We need the front end of a flange-mounted motor. It joins the motor to a gearbox and carries the front bearing. Measure from the flange face, on the shaft axis.

- Gearbox: flange Ø200, spigot Ø130 standing 3.5 forward; four M10 screws on Ø165 at 45°, entering 15.
- Housing: cast aluminium; its end face lies 38 behind, with a Ø158 H7 bore at least 6 deep. Four M6 screws at radius 89.5, at 0, 90, 180 and 270°, are driven from the gearbox side; heads Ø10 x 6.
- Bearing: Ø62 x 16, front face at 15, with a 53 x 61 wave washer in front, 2.5 high when fitted.
- Lip seal: Ø45 x 7 on a Ø30 shaft, pressed in from the front.

Loads: 1,250 N radially at the bearing, 30 Nm of reaction torque. Wet, dusty halls, IP55. 4,000 a year.

The bearing must not work loose when warm, yet its outer ring must slide under the washer's push. So I use cast iron, which expands much as bearing steel does, and bore the seat to H7. It is sand cast and turned; spigot to the housing and bearing seat come from one chucking.

The spigot is k7 and centres the bearing on the housing when the joint is closed cold. Warmed by 60 K, the aluminium outgrows the iron by 158 x 0.000011 x 60 = 0.1 on the diameter. Friction then holds the shield where it was: four screws at 6 kN each and a friction of 0.1 give 2,400 N, against 1,250 N of load and 340 N from the torque. The joint is closed with sealing compound, which IP55 needs here.

The flange is 10 thick, too thin for M10 threads 15 deep. A boss behind each hole takes the drilling to 17.5 and keeps it blind, so water can't pass.

The M6 heads must lie below the flange face yet be reached past it. Four rim notches, 20 wide, run 22 deep to the head seats; the heads then end 16 behind the face. The lugs under them stop 1.5 short of the housing plane, so the round joint face closes first.

The bearing seat's floor is at 12.5, which leaves the washer its 2.5. A 2 mm ledge stops the seal 7.5 deep, and lead-ins ease both fits.

The part in build123d (millimetres):

```python
"""Flange shield."""

from build123d import *

DRAFT = 1.5
SAND_STOCK = 2
FLANGE_D, FLANGE_T, SPIGOT_D, SPIGOT_H, FIXING_PCD = 200, 10, 130, 3.5, 165
RECESS_D, RECESS_X, FIXING_TAP, FIXING_DRILL = 120, 2, 15, 17.5
NOTCH_W, NOTCH_R, BOLT_SEAT_X = 20, 79, 22
HOUSING_X = 38
BAND_R = 84
REGISTER_D = 158
REGISTER_L = 6
REGISTER_FIT = 0.02
LUG_W = 18
LUG_R = 96.5
LUG_GAP = 1.5
BOLT_R = 89.5
BEARING_D = 62
BEARING_W = 16
SEAL_D = 45
SEAL_SEAT = 7.5
SEAL_LEDGE = 2
FRONT_BEARING_X = 15
RELIEF_D = 54
FRONT_MOUTH_X = FRONT_BEARING_X + BEARING_W + 2
WAVE_GAP = 2.5
DOWN = (Align.CENTER, Align.CENTER, Align.MAX)


def outline(*corners):
    """A closed outline through corners (u, v) or (u, v, radius)."""
    with BuildSketch() as sketch:
        with BuildLine():
            Polyline(*[corner[:2] for corner in corners], close=True)
        make_face()
        for u, v, radius in (corner for corner in corners if len(corner) == 3):
            fillet(sketch.vertices().sort_by_distance((u, v))[0], radius)
    return sketch.sketch


def turned(*corners, mode=Mode.ADD):
    """Revolves an outline of (r, z) about z."""
    revolve(Plane.XZ * outline(*corners), Axis.Z, mode=mode)


def tapped(d, pitch, depth, drilled):
    """Blind tapped holes at the current locations."""
    Cylinder(d / 2, depth, align=DOWN, mode=Mode.SUBTRACT)
    Cylinder((d - pitch) / 2, drilled, align=DOWN, mode=Mode.SUBTRACT)


def shield_lugs(plane, length, reach):
    with BuildSketch(plane) as lugs:
        with PolarLocations((reach + NOTCH_R) / 2, 4):
            RectangleRounded(reach - NOTCH_R, LUG_W + 1, 2)
    extrude(lugs.sketch, length, taper=DRAFT)


def seal_seat(d, face, way):
    """(r, z) from the lead-in at the face, along way, to the ledge that the seal is pressed onto."""
    floor = face + way * SEAL_SEAT
    return [(d / 2 + 0.3, face), (d / 2, face + way), (d / 2, floor), (d / 2 - SEAL_LEDGE, floor)]


def bearing_seat(mouth, floor):
    """(r, z) from the lead-in at the mouth to the back of the seal's ledge."""
    way, r = 1 if floor > mouth else -1, BEARING_D / 2
    return [(r + 1, mouth - way), (r, mouth + 1.5 * way), (r, floor), (RELIEF_D / 2, floor), (RELIEF_D / 2, floor + way), (SEAL_D / 2 - SEAL_LEDGE, floor + way)]


def flange_casting():
    s, top, floor = SAND_STOCK, HOUSING_X + REGISTER_L + SAND_STOCK, FRONT_BEARING_X - WAVE_GAP + SAND_STOCK
    rim, eye, seat = FLANGE_D / 2 + s, SEAL_D / 2 - SEAL_LEDGE - s, BEARING_D / 2 - s
    with BuildPart() as boss:  # it keeps a fixing hole whole and blind
        turned((0, FLANGE_T - 1), (9.5, FLANGE_T - 1), (9, FIXING_TAP + 1, 4), (3, FIXING_DRILL + 4.5), (0, FIXING_DRILL + 4.5))
    with BuildPart() as part:
        turned((eye, RECESS_X - s), (RECESS_D / 2 - s - 0.5, RECESS_X - s, 1), (RECESS_D / 2 - s, -SPIGOT_H - s), (SPIGOT_D / 2 + s, -SPIGOT_H - s),
               (SPIGOT_D / 2 + s + 0.5, -s, 1), (rim, -s), (rim + 0.3, FLANGE_T / 2), (rim, FLANGE_T), (BAND_R + 0.8, FLANGE_T, 3),
               (BAND_R, HOUSING_X + s), (REGISTER_D / 2 + s + 0.3, HOUSING_X + s, 1), (REGISTER_D / 2 + s, top), (74.5, top), (73, FLANGE_T, 4),
               (39, FLANGE_T, 4), (38, FRONT_MOUTH_X, 2), (seat, FRONT_MOUTH_X), (seat - 1, floor, 3), (eye, floor), (eye - 0.4, FLANGE_T / 2))
        shield_lugs(Plane.XY.offset(FLANGE_T), HOUSING_X + s - LUG_GAP - FLANGE_T, LUG_R + 1)
        with PolarLocations(FIXING_PCD / 2, 4, 45):
            add(boss.part)
    return part.part


floor, end, spigot = FRONT_BEARING_X - WAVE_GAP, HOUSING_X + REGISTER_L, (REGISTER_D + REGISTER_FIT) / 2
with BuildPart() as part:
    add(flange_casting())
    turned((RECESS_D / 2, RECESS_X), (RECESS_D / 2, -SPIGOT_H), (SPIGOT_D / 2 - 0.5, -SPIGOT_H), (SPIGOT_D / 2, 0.5 - SPIGOT_H),
           (SPIGOT_D / 2, 0), (FLANGE_D / 2, 0), (FLANGE_D / 2, HOUSING_X - LUG_GAP), (BAND_R + 1, HOUSING_X - LUG_GAP), (BAND_R + 1, HOUSING_X),
           (spigot, HOUSING_X), (spigot, end - 1), (spigot - 1, end), (BEARING_D / 2 + 1, end),
           *bearing_seat(FRONT_MOUTH_X, floor), *reversed(seal_seat(SEAL_D, RECESS_X, 1)), mode=Mode.INTERSECT)
    with BuildSketch():
        with PolarLocations(NOTCH_R + NOTCH_W, 4):
            SlotOverall(2 * NOTCH_W, NOTCH_W)
    extrude(amount=BOLT_SEAT_X, mode=Mode.SUBTRACT)
    with PolarLocations(BOLT_R, 4):
        Hole(3.3)
    with Locations(Rot(180, 0, 0)), PolarLocations(FIXING_PCD / 2, 4, 45):
        tapped(10, 1.5, FIXING_TAP, FIXING_DRILL)

result = part.part
```
